A glass door is latched by a knob on its outer face. Your part is the knob's counterpart on the inner face: it turns with the knob, holds it to the pane and keeps the hole gas-tight.

The pane is 5 mm thick, with a 40 mm hole. The knob has two screw bosses, 10 mm either side of the axis, that end level with the pane's outer face and take 4.2 mm tapping screws from your side, each with a 0.8 mm nylon sealing washer under its head. On the inner face lies a 0.5 mm sliding washer, then a sponge ring of 69 mm outside and 61 mm bore. The ring is 3 mm thick and must be held at 2.2 mm however hard the screws are tightened.

A gasket runs 41 mm from the axis, and a shelf begins 38 mm behind the pane. The knob takes up to 0.95 N m. The air inside is at 37 °C and 95% humidity, and can be set up to 50 °C. 2,000 a year.

The squeeze on the sponge must not depend on the screwdriver, so the hub carries its own distance piece. A hollow spigot and two screw bosses reach 7.7 mm beyond its rim: 5 for the glass, 0.5 for the washer and 2.2 for the sponge. The screws pull its bosses hard against the knob's, and the rim stops where it should. The screw holes run from the chamber through to the knob's hollow, and the sealing washers under the heads shut them.

The spigot is 39.4 mm across at its end and centres the pair in the 40 mm hole with 0.25 to 0.3 mm all round.

The body is a cup of 68 mm, 18 mm high. It sits on the sponge ring and stays 7 mm from the gasket. The rim's 2.5 mm edge presses on the middle of the sponge.

Spigot, bosses and cup in one piece mean moulding, and ABS serves at 50 °C. The cup's walls are 2.5 mm and the spigot's 1.5 to 2 mm, everything tapers for release, and the corners at the floor are rounded.

The model, in build123d:

```python
"""Hub. z = 0 is its rim, 2.7 mm behind the pane's inner face; z points into the chamber."""

from build123d import *

CLEAR = 4.5
GLASS_T = 5
KNOB_HOLE = 40
KNOB_SCREWS = 10
HUB_R = 34
HUB_H = 18
SEAL_SQUEEZED = 2.2
SLIP_T = 0.5
HUB_GAP = SLIP_T + SEAL_SQUEEZED
MOULD_WALL = 2.5
RIGHT, LEFT = Rot(0, 90, 0), Rot(0, -90, 0)
SIDES = {-1: LEFT, 1: RIGHT}
BOTTOM = (Align.CENTER, Align.CENTER, Align.MIN)


def turned(*profile, mode=Mode.ADD):
    """Revolves (radius, z) points about z."""
    with BuildPart() as p:
        with BuildSketch(Plane.XZ):
            Polygon(*profile, align=None)
        revolve()
    add(p.part, mode=mode)


def cup(r, height):
    """A moulded cup, mouth down."""
    with BuildPart() as p:
        Cone(r, r - 1, height, align=BOTTOM)
        fillet(p.edges().sort_by(Axis.Z)[-1], 4)
        offset(amount=-MOULD_WALL, openings=p.faces().sort_by(Axis.Z)[0])
    return p.part


with BuildPart() as p:
    r, low, high = KNOB_HOLE / 2 - 0.3, -HUB_GAP - GLASS_T, HUB_H - MOULD_WALL
    add(cup(HUB_R, HUB_H))
    turned((r, low), (r + 0.25, high), (r - 1.75, high), (r - 1.5, low))
    with Locations([(s * KNOB_SCREWS, 0, low) for s in SIDES]):
        Cone(4, 4.3, high - low, align=BOTTOM)
    fillet(p.edges().filter_by_position(Axis.Z, high, high + 0.1).filter_by(lambda e: e.length < 150), 0.7)
    with Locations([(s * KNOB_SCREWS, 0, low) for s in SIDES]):
        Cone(CLEAR / 2 + 0.3, CLEAR / 2, HUB_H - low, align=BOTTOM, mode=Mode.SUBTRACT)

result = p.part
```
